Each rear corner of a guide robot glows through a groove 20 mm high between two covers, and this part spreads the light. Take the base's square corner, before rounding, as datum; the covers round it with a 60 mm radius. The groove's white backing ends 124.3 mm from the datum along the flank and 138.3 mm along the rear. Below lies a flat plate whose edge is 2.5 mm inside the covers. An LED strip 210 mm long, 10 high and 2 thick shines outward from behind. Left and right corners mirror each other. With two on every robot, 600 are needed a year.

Opal acrylic both scatters the light and forms the visible face. It is laser-cut from sheet, so no mould is needed. Cast sheet of 20 mm nominal can be 2.4 mm thicker or thinner, which would lift the upper cover or leave a gap under it. So 25 mm sheet is planed to 20 mm, +0/-0.2, before it is cut.

The part is an L with a rounded corner and a constant width of 10 mm. That keeps the same depth of opal in front of the strip all the way round. The corner still looks a little darker than the legs: its light spreads from a radius of 49 mm to one of 59 mm, which leaves the face there 49/59 = 83% of their brightness. The outer face lies 1 mm behind the covers, with a 59 mm radius. The inner face has 49 mm and runs about 219 mm, which leaves some 4 mm free at each end of the strip.

Top and bottom are alike, so the part turned over fits the other corner. One drawing covers all 600.

CAD program (CadQuery, mm):

```python
"""Rear diffuser, drawn for the left corner. The origin is the middle of the base, +x is forward, and the datum corner lies at x = -385, y = 280. The underside is z = 0."""

import cadquery as cq

HALF_L, HALF_W = 385, 280
REAR_R = 60
GROOVE_Z = 252
RING_Z = 272
WAIST_H = RING_Z - GROOVE_Z
LIGHT_REAR_X = -261
LIGHT_Y = 142
LIGHT_IN = 1
LIGHT_W = 10

side, rear = HALF_W - LIGHT_IN, LIGHT_IN - HALF_L
corner_x, corner_y = REAR_R - HALF_L, HALF_W - REAR_R  # centre of the rounded corner
height = WAIST_H

result = (
    cq.Workplane("XY")
    .moveTo(LIGHT_REAR_X, side)
    .lineTo(corner_x, side)
    .tangentArcPoint((rear, corner_y), relative=False)
    .lineTo(rear, LIGHT_Y)
    .lineTo(rear + LIGHT_W, LIGHT_Y)
    .lineTo(rear + LIGHT_W, corner_y)
    .tangentArcPoint((corner_x, side - LIGHT_W), relative=False)
    .lineTo(LIGHT_REAR_X, side - LIGHT_W)
    .close()
    .extrude(height)
)
```
